A plug is needed for the rear end of a 19.05 mm air cylinder that works at 7 bar, so about 200 N pushes it outward. Counting inward from the plug's outer face, the body has a step at 0.75 mm between a 20 mm recess and the bore, the piston's face stops at 3.65 mm, and a 1 mm air hole in the bore's wall spans 3.05 to 4.05 mm and must stay open. A DIN 472 ring for 20 mm bears on the outer face, a 17.5 x 1 mm O-ring does the sealing, and fitters must be able to take the plug out; 1,200 are built a year.

The plug has to seal and hold 200 N in less than 3.65 mm of length. It is a solid disc turned from 6061-T6 bar and hard anodised. A flange 19.85 mm across and 0.75 mm thick is trapped between the body's step and the retaining ring, so no screws are needed. With the ring out, the plug is pushed out through the empty bore.

The spigot is 18.97 mm across, an easy fit in the bore. Its O-ring groove is 1.4 mm wide with a 17.45 mm root, leaving 0.8 mm for the 1 mm cord, a squeeze of 20%.

The total length is 3.35 mm. That keeps 0.3 mm between plug and piston and leaves 0.7 mm of the air hole's width uncovered. A 0.3 mm chamfer on the inner edge leads the spigot into the bore and gives the air a little more room.

The model, in build123d:

```python
"""Rear cap. Origin: the middle of the outer face."""

from build123d import *

LEAD_IN = 0.3
BORE_D = 19.05
FLANGE_D, FLANGE_T, SPIGOT_D = 19.85, 0.75, 18.97
O_GROOVE_D = 17.45
O_GROOVE_W = 1.4
CAP_L = 3.35
CAP_GROOVE_AT = 1.3
START = (Align.CENTER, Align.CENTER, Align.MIN)


def groove(root_d, start, width):
    """An outside groove round the Z axis."""
    with BuildSketch(Plane.XZ) as cut:
        with Locations((root_d / 2, start)):
            Rectangle(BORE_D, width, align=Align.MIN)
    return cut.sketch


with BuildPart() as cap:
    Cylinder(SPIGOT_D / 2, CAP_L, align=START)
    chamfer(cap.edges().sort_by(Axis.Z)[-1], LEAD_IN)
    Cylinder(FLANGE_D / 2, FLANGE_T, align=START)
    revolve(groove(O_GROOVE_D, CAP_GROOVE_AT, O_GROOVE_W), Axis.Z, mode=Mode.SUBTRACT)

result = cap.part
```
